Dirty air enters a fume collector through its end wall and would blow straight at the first filter cartridge, sparks included. A shield has to stand between them. It also has a second job: it holds up one end of the beam from which the filters are jacked.

Heights are from the underside of the plate that the filters seal against, downward.
- The filters are 450 wide and end at 860. The first one's top plate comes within 1 of the shield's plane.
- The beam's end is 160 wide and stands from 890 to 940, centred on the filters.
- The cabinet is 534 wide inside, and air must get past on both sides.
- The end wall is 174 away.

Four jacks push with 650 N each, and the filters weigh 9 kg each; half of all that hangs here. 40 a year.

Half of four jacks and four filters is about 1.5 kN, and it pulls straight down. A sheet is at its best in tension, so the shield itself is the hanger: 3 mm S235, laser cut, folded and welded to the sealing plate above and the beam below. This half of the jacks' force then closes within these parts and does not load the cabinet floor.

The sheet is 450 wide and 860 high, so it hides the whole filter and leaves 42 on each side for the air. Both long edges are folded by 30 toward the incoming air. They turn sparks down instead of letting them slip round the edge, and they keep the tall sheet straight. On the filters' side it is flat, as the 1 mm there demands.

A tab 180 wide runs 80 further down, to the beam's lower edge, with 10 on each side for the weld. Its 540 mm² carry the load at under 3 MPa.

The model, in build123d:

```python
"""Spark shield. It lies on the face that looks at the filters, with its height along y; the sealing plate's underside is at y = 430."""

from build123d import *

CABINET_T = 3
TUBE_SHEET_Z = 2140
CARTRIDGE = (190, 450)
CARTRIDGE_L = 850
CARTRIDGE_SEAL = (20, 15, 10)
JACK = (12, 40)
JACK_NUT = (19, 10)
JACK_BEAM = (160, 50)
JACK_T = 5
SHIELD_LIP = 30
CARTRIDGE_Z = TUBE_SHEET_Z - CARTRIDGE_SEAL[2]
JACK_Z = CARTRIDGE_Z - CARTRIDGE_L - JACK_T - JACK[1]
JACK_BEAM_Z = JACK_Z + JACK_NUT[1] + JACK_T
FRONT, SIDE = Plane.XZ, Plane.YZ  # x, z and depth -y; y, z and depth x


def block(xs, ys, zs, mode=Mode.ADD):
    with Locations((min(xs), min(ys), min(zs))):
        Box(*(abs(b - a) for a, b in (xs, ys, zs)), align=Align.MIN, mode=mode)


def slab(sketch, zs, on=Plane.XY, mode=Mode.ADD, taper=0):
    extrude(on.offset(zs[0]) * sketch, amount=abs(zs[1] - zs[0]), dir=on.z_dir * (1 if zs[1] > zs[0] else -1), taper=taper, mode=mode)


def outline(points, radius=0):
    area = sum(a[0] * b[1] - a[1] * b[0] for a, b in zip(points, [*points[1:], points[0]]))
    with BuildSketch(mode=Mode.PRIVATE) as s:
        Polygon(*(points if area > 0 else points[::-1]), align=None)
        if radius:
            fillet(s.vertices(), radius)
    return s.sketch


def bent(points, t, radius=0):
    """The section of sheet whose middle runs through the points, bent to the radius or to its least."""
    radius = radius or (t if t < 5 else 1.5 * t)
    p = [Vector(*q) for q in points]
    normals = [Vector(a.Y - b.Y, b.X - a.X).normalized() for a, b in zip(p, p[1:])]
    mitres = [normals[0], *((a + b) / (1 + a.dot(b)) for a, b in zip(normals, normals[1:])), normals[-1]]
    left, right = ([q + m * (side * t / 2) for q, m in zip(p, mitres)] for side in (1, -1))
    with BuildSketch(mode=Mode.PRIVATE) as s:
        add(outline([(q.X, q.Y) for q in right + left[::-1]]))
        for k in range(1, len(p) - 1):
            inner, outer = (left, right) if normals[k - 1].cross(normals[k]).Z > 0 else (right, left)
            fillet(s.vertices().sort_by_distance(inner[k])[0], radius)
            fillet(s.vertices().sort_by_distance(outer[k])[0], radius + t)
    return s.sketch


def tray(l, w, t, ends=(0, 0), sides=(0, 0), radius=0):
    """Sheet l by w over all, lying on z = 0, with flanges of these heights folded up at -x, +x and at -y, +y."""
    def section(size, highs):
        half = lambda way, high: [(way * (size - t) / 2, high), (way * (size - t) / 2, t / 2)] if high else [(way * size / 2, t / 2)]
        return bent(half(-1, highs[0]) + half(1, highs[1])[::-1], t, radius)

    flat = lambda size, highs: [way * (size / 2 - (2 if t < 5 else 2.5) * t * bool(high)) for way, high in zip((-1, 1), highs)]
    if any(ends):
        slab(section(l, ends), [-y for y in flat(w, sides)], FRONT)
    if any(sides):
        slab(section(w, sides), flat(l, ends), SIDE)


high, half = TUBE_SHEET_Z - CARTRIDGE_Z + CARTRIDGE_L, JACK_BEAM[0] / 2 + 10
with BuildPart() as p:
    tray(CARTRIDGE[1], high, CABINET_T, (SHIELD_LIP, SHIELD_LIP))
    block((-half, half), (-high / 2, high / 2 - TUBE_SHEET_Z + JACK_BEAM_Z - JACK_BEAM[1]), (0, CABINET_T))

result = p.part
```
